- Closes the opening of an equipment bay in a laser cutter's side. One such bay on each side; the same part should fit both.
- Datum: the middle of the opening's lower edge, on the body's outer surface.
- Opening: 1160 mm long, 268 mm high.
- Body surface: set in by 16 mm up to z = 145, then sloping out until z = 188, and flush above.
- M4 threads at y = -560, 0 and 560, at z = -10 and z = 278.
- Inside one bay are mains and high-voltage units, the nearest 12 mm behind the set-in surface. It must open only with a tool.
- That bay's cover is painted steel and must be earthed: a wire with a ring terminal goes to an M4 x 10 weld stud on its inner face, at y = 190 (toward the machine's rear), z = 113.
- A 120 mm fan at the rear of that bay needs air from this side.
- Workshop dust; no load but a knock or a lean.
- 600 a year.

To lie flat on the body, the cover has to follow its waist. Two shallow bends in 1.5 mm DC01 do that, and they stiffen a panel 1196 mm long that has no other folds. It overlaps the opening by 18 mm all round and is held by six M4 screws in 4.5 mm holes, so it needs a key to open.

Air enters through two groups of 16 slots, each 50 x 5 mm, about 7800 mm² in all. They sit in the upper, flush part, where the wall stands 16 mm further from the equipment than it does below. A slot 5 mm wide keeps fingers out.

Holes and slots are symmetrical about the middle. Turned half round, the same cover fits the other side, so one laser program and one bending set-up make all 600. The 300 for the mains bay then get their earth stud, welded on before painting and masked, since screws through painted faces are no sure earth. The program leaves the stud out.

CAD program (CadQuery, mm):

```python
"""Bay cover. x runs out from the machine's middle and z up from the floor; the brief's datum is at (894, 0, 262)."""

import math
import cadquery as cq

HALF = 910
WAIST_LOW, WAIST_HIGH, INSET = 407, 450, 16  # chamfer over the lower band, and the band's set-back
T = 1.5
BAY_HALF = 580
BAY_Z = (262, 530)
BAY_LAP = 18
BAY_SCREWS = [(y, z) for y in (-560, 0, 560) for z in (252, 540)]
VENT_PITCH, VENT_W = 12, 5
CLEAR = {3: 3.4, 4: 4.5, 5: 5.5, 6: 6.6, 8: 9, 10: 11, 12: 12.5, 16: 17.5}
SIDES = (-1, 1)


def edge_at(x, z):
    return cq.selectors.NearestToPointSelector((x, 0, z))


def make_bay_cover():
    low, high = BAY_Z[0] - BAY_LAP, BAY_Z[1] + BAY_LAP
    band = HALF - INSET
    drop = T * math.tan(math.atan2(INSET, WAIST_HIGH - WAIST_LOW) / 2)  # the outer face bends this much lower

    cover = (
        cq.Workplane("XZ")
        .polyline([
            (band, low), (band, WAIST_LOW), (HALF, WAIST_HIGH), (HALF, high),
            (HALF + T, high), (HALF + T, WAIST_HIGH - drop), (band + T, WAIST_LOW - drop), (band + T, low),
        ])
        .close()
        .extrude(BAY_HALF + BAY_LAP, both=True)
    )

    # an inside radius of T at each bend
    cover = cover.edges(edge_at(band + T, WAIST_LOW - drop) + edge_at(HALF, WAIST_HIGH)).fillet(T)
    cover = cover.edges(edge_at(band, WAIST_LOW) + edge_at(HALF + T, WAIST_HIGH - drop)).fillet(2 * T)

    cover = (
        cover.copyWorkplane(cq.Workplane("YZ", origin=(HALF + T, 0, 0)))
        .pushPoints(BAY_SCREWS)
        .hole(CLEAR[4])
    )

    for s in SIDES:
        middle = (HALF, s * BAY_HALF / 2, (WAIST_HIGH + BAY_Z[1]) / 2)
        cover = (
            cover.copyWorkplane(cq.Workplane("YZ", origin=middle))
            .rarray(VENT_PITCH, 1, 16, 1)
            .slot2D(50, VENT_W, 90)
            .cutThruAll()
        )
    return cover


result = make_bay_cover()
```
